- Covers an accessory socket in a camera drone's back whenever the accessory is off. The owner removes it by hand, without tools, perhaps dozens of times.
- Datum: drone centreline, y forward, z up from the floor, mm.
- Recess: floor z 43.2. Its outline has corners at x ±13.7, y −1.7; x ±15.4, y 5; and x ±12.3, y 37.6, rounded to radii of 1.2, 15 and 12.
- Back to continue: centreline z 46.9 at y 2, 47.0 at y 20, 46.4 at y 38; about 0.7 lower at x ±14.
- Socket top: z 43.0, at (0, 6).
- The recess floor has a slot on each side at y 10, 5.8 long and 2.2 wide. Its outer edge is at x ±14.4, and it follows the side, which toes in by 5.3°. Outboard of each slot a ledge faces down at z 35.2.
- Quantity: 60,000 a year. Dry outdoor use.

The slots and their ledges invite two snap hooks, so lid and hooks become one ABS injection moulding with nothing to assemble.

Each hook is 1.1 mm thick and about 8 mm long, with a barb of 0.45 mm. Pushing it in bends it by that much: 1.5 × 1.1 × 0.45 / 8² = 1.2% strain, which ABS takes repeatedly. The barb's upper face slopes at 45°, so a firm lift releases it. The hook widens from 4 mm at the tip to 5 mm at the root and still clears its 5.8 mm slot.

The lid is an arched shell of 1.1 mm that carries on the curve of the back. Its outline stands in from the recess, which leaves a gap for a fingernail. A notch under each edge, 8 mm long and just ahead of the hook, gives the nail something to lift, close to where the force is needed.

CAD program (CadQuery, mm):

```python
"""Socket lid. The arched cover over the sensor head's socket."""

import math
import cadquery as cq

WALL = 1.1
DRAFT = 1.0
ROOF = [(-52, 39.7, 11.5, 39.2, 22, 36.0), (-34, 43.8, 12.3, 43.2, 22, 39.3), (-16, 46.0, 13.2, 45.4, 22, 40.6),
        (2, 46.9, 13.8, 46.3, 22, 41.2), (20, 47.0, 14.6, 46.3, 21.9, 41.8), (38, 46.4, 15.3, 45.6, 21.5, 42.3),
        (56, 45.3, 15.9, 44.4, 21.3, 42.0), (74, 43.2, 16.6, 42.3, 21.5, 40.7), (94, 39.7, 17.3, 39, 22, 38)]
WING_FALL, BAND_BULGE = 0.3, 0.3
LID_PLATE = [(13.7, -1.3, 1.2), (14.9, 5, 15), (11.9, 37.6, 11.6)]  # leaves a gap for a fingernail on each side
WELL_Z, HOOK_Y, HOOK_W, HOOK_LENGTH, BARB = 43.2, 10, 4.0, 8, 0.45
NAIL_NOTCH, NAIL_LEDGE = (5, 13), 45.3  # under the edge of the lid, ahead of each hook


def slope(degrees):
    return math.tan(math.radians(degrees))


def both(half):
    """A whole outline from its right half."""
    return [*half, *((-x, y, r) for x, y, r in reversed(half) if x)]


def oblong(x0, x1, y0, y1, radius=0):
    return [(x0, y0, radius), (x1, y0, radius), (x1, y1, radius), (x0, y1, radius)]


def outline(corners, inset=0.0, z=0.0):
    """The wire through anticlockwise corners, with their radii, moved inward by inset."""
    points, runs = [cq.Vector(x, y, z) for x, y, _ in corners], []
    for k, (p, (_, _, radius)) in enumerate(zip(points, corners)):
        a, b = (p - points[k - 1]).normalized(), (points[(k + 1) % len(points)] - p).normalized()
        turn = math.atan2(a.cross(b).z, a.dot(b))
        p = p + cq.Vector(-a.y - b.y, a.x + b.x, 0) * (inset / (1 + a.dot(b)))
        r = max(radius - inset * math.copysign(1, turn), 0.2) if radius else 0
        reach = r * math.tan(abs(turn) / 2)
        runs.append((p - a * reach, p + (b - a).normalized() * (r / math.cos(turn / 2) - r), p + b * reach) if r else (p,))
    edges = []
    for run, following in zip(runs, runs[1:] + runs[:1]):
        if len(run) == 3:
            edges.append(cq.Edge.makeThreePointArc(*run))
        edges.append(cq.Edge.makeLine(run[-1], following[0]))
    return cq.Wire.assembleEdges(edges)


def drafted(corners, z0, z1, inset=0.0, draft=DRAFT):
    """An outline drawn from z0 to z1, narrowing on the way."""
    levels = [(z0, inset), (z1, inset + abs(z1 - z0) * slope(draft))]
    return cq.Solid.makeLoft([outline(corners, i, z) for z, i in levels], True)


def with_mirror(shape):
    return [shape, shape.mirror("YZ")]


def roof(wall=0.0):
    """All under the crowned back, its two sloping bands and the wings."""
    sections = []
    for y, middle, x1, z1, x2, z2 in ROOF:
        right = [(x1, z1), ((x1 + x2) / 2, (z1 + z2) / 2 + BAND_BULGE), (x2, z2), (40, z2 - (40 - x2) * WING_FALL), (40, 2)]
        r, l = ([cq.Vector(side * (x - 0.2 * wall), y, z - 1.03 * wall) for x, z in right] for side in (1, -1))
        corners = [*r[2:], l[4], l[3], l[2]]
        sections.append(cq.Wire.assembleEdges([
            cq.Edge.makeThreePointArc(l[0], cq.Vector(0, y, middle - wall), r[0]),
            cq.Edge.makeThreePointArc(*r[:3]),
            *(cq.Edge.makeLine(a, b) for a, b in zip(corners, corners[1:])),
            cq.Edge.makeThreePointArc(l[2], l[1], l[0]),
        ]))
    return cq.Solid.makeLoft(sections)


def hook_frame():
    """On the lid's edge, at its right hook; x points outward."""
    (x0, y0, _), (x1, y1, _) = LID_PLATE[1:]
    lean = math.atan2(x0 - x1, y1 - y0)
    return cq.Location((x0 - (HOOK_Y - y0) * math.tan(lean), HOOK_Y, 0), (0, 0, 1), math.degrees(lean))


def hook_taper(inner):
    """A hook is wider at its root than at its tip."""
    return drafted(oblong(inner, 3, -HOOK_W / 2, HOOK_W / 2), WELL_Z - HOOK_LENGTH - 2.2, WELL_Z + 1, draft=-3)


def nail_notches():
    return with_mirror(drafted(oblong(-1.9, 0.5, *NAIL_NOTCH), NAIL_LEDGE, WELL_Z - 0.5, draft=-3).moved(hook_frame()))


catch = WELL_Z - HOOK_LENGTH - 0.03  # the barb leads in at 30 degrees and lets go at 45
hook = [(-1.3, WELL_Z + 0.5), (-1.3, WELL_Z), (-1.2, catch - 2), (-0.3, catch - 2), (BARB, catch - 0.7), (BARB, catch - BARB), (-0.13, catch + 0.13), (-0.2, WELL_Z), (-0.3, WELL_Z + 0.5)]

inside = cq.Workplane(obj=drafted(both(LID_PLATE), WELL_Z - 1, 49, 0.2 + WALL)).intersect(cq.Workplane(obj=roof(WALL)))
lid = (
    cq.Workplane(obj=drafted(both(LID_PLATE), WELL_Z, 49, 0.2))
    .intersect(cq.Workplane(obj=roof()))
    .cut(inside)
)
for notch in nail_notches():
    lid = lid.cut(cq.Workplane(obj=notch))

barb = (
    cq.Workplane("XZ")
    .polyline(hook)
    .close()
    .extrude(HOOK_W, both=True)
    .intersect(cq.Workplane(obj=hook_taper(-2)))
)
for side in with_mirror(barb.val().moved(hook_frame())):
    lid = lid.union(cq.Workplane(obj=side))

result = lid
```
